Under the middle of a 6 mm plywood drawer bottom, 832 mm wide inside, a flat-lying ball slide guides the drawer against twisting and needs something to be screwed to. The space runs 382 mm from front wall to back wall and is 12 mm high, from the bottom's underside down to the slide's moving member, which is 24 mm wide and takes 4 × 14 mm screws through cross slots in a 3 mm web, 152 mm either side of the middle; the slots let it be set up to 2 mm to either side. A 30 N push at the end of the drawer front puts 21 Nm of twist on the two screws, and 1,500 pieces are needed a year.

The plywood is too thin for the screws, whose 14 mm length leaves 11 mm to bite. A 12 mm beech strip fills the height and takes all of that.

It runs 381 mm of the 382 mm between the walls, so it also stiffens the wide bottom along its middle. At 50 mm wide it reaches 13 mm past the slide member on each side and offers 381 × 50 = 19,050 mm² for glue.

The twist pushes the slide sideways with 21 / 0.304 = 69 N at each screw. The screw's clamping passes this to the strip, and the glue then spreads it into the bottom. The strip is planed, sawn to length and drilled with two 2.8 mm pilot holes right through. It needs no other shaping. At the full 382 mm it would have no play in its length: a strip sawn 0.5 mm over would hold the drawer's front and back walls apart at gluing. Its length of 381 mm leaves 0.5 mm free at each end.

The part in FreeCAD (millimetres):

```python
"""Batten."""

import FreeCAD as App
import Part
from FreeCAD import Vector

WALL_T = 16
BATTEN_T = 12
BATTEN_W = 50
END_PLAY = 0.5  # at each end, so that the strip doesn't hold the drawer's walls apart
SLIDE_L = 400
DRAWER_SLOTS = (-152, 152)
PUSH_ROOM = 7
PILOT_D = 2.8
BOX_D = SLIDE_L + 2 * PUSH_ROOM
INSIDE_D = BOX_D - 2 * WALL_T

length = INSIDE_D - 2 * END_PLAY
batten = Part.makeBox(
    length, BATTEN_W, BATTEN_T, Vector(-length / 2, -BATTEN_W / 2, -BATTEN_T / 2)
)
pilots = [
    Part.makeCylinder(PILOT_D / 2, BATTEN_T + 2, Vector(x, 0, -BATTEN_T / 2 - 1))
    for x in DRAWER_SLOTS
]

result = batten.cut(pilots)
Part.show(result)
```
